- Takes a servomotor's torque across a robot's elbow to the reducer on the far side
- Datum: the motor's flange face
- Motor shaft: 50 mm long, 35 mm shoulder at 6 mm, outside spline 32 mm with 20 teeth, M10 thread in its end
- Ball bearing, 40 mm bore, from 210 to 222 mm; its outer ring is free along the axis
- Oil seal for a 35 mm shaft, from 225 to 235 mm
- Reducer's input gear, from 290 to 330 mm: inside teeth of module 1.5, 20 teeth, 25°
- A turning tube 48 mm thick crosses at 150 mm; its axis is 55 mm away from this one
- Fitted to the motor on the bench, then pushed through bearing seat and seal from the motor's side
- 3,000 rpm; 128 N m at peak, 140 N m when the brake grips
- 800 a year

Every diameter must shrink away from the motor, so that bearing and seal go on over the far end: 50 mm round the spline socket, 46 along the span, 40 for the bearing, 35 for the seal and 33 over the teeth. The 46 mm span passes the crossing tube with 55 − 23 − 24 = 8 mm to spare, and its shoulder stops the bearing.

The seal's 35 mm seat begins with a smooth taper from 32 to 35 mm, 4 mm long, ground along with the seat. A chamfer of only 0.5 mm would put its edge at 34 mm, where the seal's lip, which is about 1 mm tighter than its shaft, can catch and be cut.

Before the teeth, the shaft is necked to 26 mm for 20 mm, just under their root, so the hob can run out. That is the weakest section. With its 17 mm bore it sees 140,000 / 2,820 = 50 MPa, which 42CrMo4 carries easily.

The bore lets an M10 bolt in from the far end. Its head bears 139 mm from the motor's face and draws the shaft against the motor's shoulder. At grade 10.9 it pulls with about 40 kN, and friction at the shoulder then holds 40 × 0.12 × 16.75 = 80 N m. That is less than the 128 N m peak, and alone it would let the spline fret, so the spline is set in retaining compound when the shaft is fitted to the motor. When the brake grips, the compound takes the other 60 N m on about π × 30 × 44 = 4,150 mm², at 60,000 / (15 × 4,150) = 1 MPa; such compounds hold over 10 MPa. Motor and shaft are from then on changed as one.

The piece is turned, shaped in its socket, hobbed, hardened all along and ground at its seats. A broach can't pass, as only an 11 mm bore goes on behind the socket. The shaping tool must run out past the spline, so the socket's last 6 mm are turned out to 33 mm before the spline is cut. At the 29.1 mm of the rest, less than the spline's 32 mm, the tool would strike solid metal.

The part in CadQuery (millimetres):

```python
"""Elbow input shaft. Its z = 0 is the socket's open end, 6 mm from the motor's flange face; Z points to the reducer."""

import math
import cadquery as cq

LEAD_IN = 0.5


def polar(radius, angle):
    return radius * math.cos(math.radians(angle)), radius * math.sin(math.radians(angle))


SERRATION_MAIN = (32, 29, 20)
SPLINE_PLAY = 0.03  # filled with retaining compound
CHIP_ROOM = 6
PINION_MAIN = (1.5, 20)
PINION_PRESSURE = 25
MOTOR_SHAFT = 50
DRAW_GRIP = 89
DRAW_CLEARANCE = 11
D40 = 40.015
INPUT_GAP = 6  # from a motor's face to the sleeve on its shaft
DRAW_SEAT, DRAW_WAY = MOTOR_SHAFT + DRAW_GRIP - INPUT_GAP, 17  # where the draw bolt's head bears, and the bore that it comes in by
LENGTH = 324
TEETH_START = 284
SOCKET_END = 50 - CHIP_ROOM  # the socket ends in a relief wider than its spline
SEAL_LEAD = (1.5, 4)  # the cone that opens the seal's lip: high, long


def serration(major, minor, teeth, play=0):
    """The outline of a motor's spline."""
    return [polar(d / 2 + play, (k + share) * 360 / teeth) for k in range(teeth) for d, share in ((minor, -0.4), (major, -0.16), (major, 0.16), (minor, 0.4))]


def half_gap(module, teeth, pressure, height):
    """Half the angle of an involute tooth gap, in radians, at a height above the pitch circle."""
    pitch, angle = module * teeth / 2, math.radians(pressure)
    there = math.acos(min(1, pitch * math.cos(angle) / (pitch + height)))
    return math.pi / (2 * teeth) + (math.tan(there) - there) - (math.tan(angle) - angle)


def pinion(sketch, module, teeth):
    """Draws the section of an input pinion."""
    pitch = module * teeth / 2
    flank = [(pitch + h * module, math.degrees(half_gap(module, teeth, PINION_PRESSURE, h * module))) for h in (-0.85, 0, 1)]
    root = (pitch - 1.25 * module, flank[0][1] * 0.55)
    sketch = sketch.moveTo(*polar(root[0], -root[1]))
    for k in range(teeth):
        rise = [polar(r, k * 360 / teeth + a) for r, a in (root, *flank)]
        fall = [polar(r, (k + 1) * 360 / teeth - a) for r, a in (root, *flank)]
        sketch = (
            sketch.lineTo(*rise[0])
            .lineTo(*rise[1])
            .threePointArc(rise[2], rise[3])
            .lineTo(*fall[3])
            .threePointArc(fall[2], fall[1])
            .lineTo(*fall[0])
        )
    return sketch.close()


# (radius, z), with a lead-in on every edge that stands out
outer = [
    (25 - LEAD_IN, 0), (25, LEAD_IN), (25, 69 - LEAD_IN), (25 - LEAD_IN, 69),
    (23, 69), (23, 204 - LEAD_IN), (23 - LEAD_IN, 204),
    (D40 / 2, 204), (D40 / 2, 217 - LEAD_IN), (D40 / 2 - LEAD_IN, 217),
    (17.5, 217), (17.5, 264 - SEAL_LEAD[1]), (17.5 - SEAL_LEAD[0], 264),
    (13, 264), (13, TEETH_START),
    (16.5 - LEAD_IN, TEETH_START), (16.5, TEETH_START + LEAD_IN), (16.5, LENGTH - LEAD_IN), (16.5 - LEAD_IN, LENGTH),
]
inner = [
    (14.55 + LEAD_IN, 0), (14.55, LEAD_IN), (14.55, SOCKET_END - LEAD_IN), (14.55 + LEAD_IN, SOCKET_END),
    (16.5, SOCKET_END), (16.5, 50),
    (DRAW_CLEARANCE / 2, 50), (DRAW_CLEARANCE / 2, DRAW_SEAT),
    (DRAW_WAY / 2, DRAW_SEAT), (DRAW_WAY / 2, LENGTH),
]
body = cq.Workplane("XZ").polyline(outer + inner[::-1]).close().revolve(360, (0, 0), (0, 1))

socket = (
    cq.Workplane("XY")
    .polyline(serration(*SERRATION_MAIN, SPLINE_PLAY))
    .close()
    .extrude(SOCKET_END + CHIP_ROOM / 2)  # the tool runs out in the relief
)

gaps = pinion(cq.Workplane("XY", origin=(0, 0, TEETH_START)).circle(33), *PINION_MAIN).extrude(LENGTH - TEETH_START + 10)

result = body.cut(socket).cut(gaps)
```
